- A ring that holds the outer rings of two spindle bearings apart.
- Bearings: 100 x 150 x 24 mm angular contact, in a plain bore of 150 mm.
- Datum: inner side face of the front bearing. The second bearing's face lies 52 mm behind it.
- A second spacer, 112 mm outside and also 52 mm long, turns with the spindle inside this ring. A difference in length between the two changes the bearings' preload.
- It may touch only the outer rings, and must slide into the bore by hand.
- Axial load: 2.1 kN when the chuck brakes its tube.
- Clamping: a cap at each end of the housing, with six M6 screws, presses on the outer rings and through them on this ring. The housing is 99.9 mm long, 0.1 mm less than both bearings and the ring together.
- One per machine, 120 machines a year.

What matters here is length, and above all equal length with the spacer that turns inside. The ring is turned from S355 hollow bar and then ground to 52 mm together with its partner, so any error is common to both and leaves the preload alone. The caps' nip of 0.1 mm does depend on the length itself, but more on the bearings: each may be up to 0.2 mm under its 24 mm, 0.4 mm for the two, which would leave the outer rings loose. No limit on this ring can make up for that. So the housing's rear end is faced last, to 0.1 mm less than the measured length of both bearings and the ring, and ±0.1 mm is enough for the 52 mm.

The outside is 149.8 mm, which slides into the 150 bore by hand. The inside is 138 mm, leaving 13 mm all round the turning spacer and a wall of 5.9 mm that bears on the outer rings.

Edges are broken by 0.5 mm so that no burr lifts a bearing face. The bearings' own corners are rounded by about 1.5 mm, so they touch the ring only out to 147 mm. That leaves a contact area of π/4 x (147² - 139²) = 1,800 mm². Six cap screws of class 8.8, at about 10 kN each, press with up to 60 kN; with the 2.1 kN of braking that gives 35 MPa, a tenth of the yield strength of S355. No hardening is needed.

The part in FreeCAD (millimetres):

```python
"""Outer spacer. The front bearing's inner side face lies at z = -54; the ring runs back from it to z = -106."""

import FreeCAD as App
import Part
from FreeCAD import Vector

BEARING = (100, 150, 24)  # 7020
HOUSING_Z = (-130, -30)


def turned(profile):
    """Revolves points (radius, z) about z."""
    points = [Vector(r, 0, z) for r, z in profile]
    section = Part.Face(Part.makePolygon(points + points[:1]))
    return section.revolve(Vector(0, 0, 0), Vector(0, 0, 1), 360)


def ring(bore, d, span, edge=0.5):
    """A turned ring with broken edges."""
    (a, b), i, o = span, bore / 2, d / 2
    return turned([(i + edge, a), (o - edge, a), (o, a + edge), (o, b - edge), (o - edge, b), (i + edge, b), (i, b - edge), (i, a + edge)])


result = ring(138, BEARING[1] - 0.2, (HOUSING_Z[0] + BEARING[2], HOUSING_Z[1] - BEARING[2]))
Part.show(result)
```
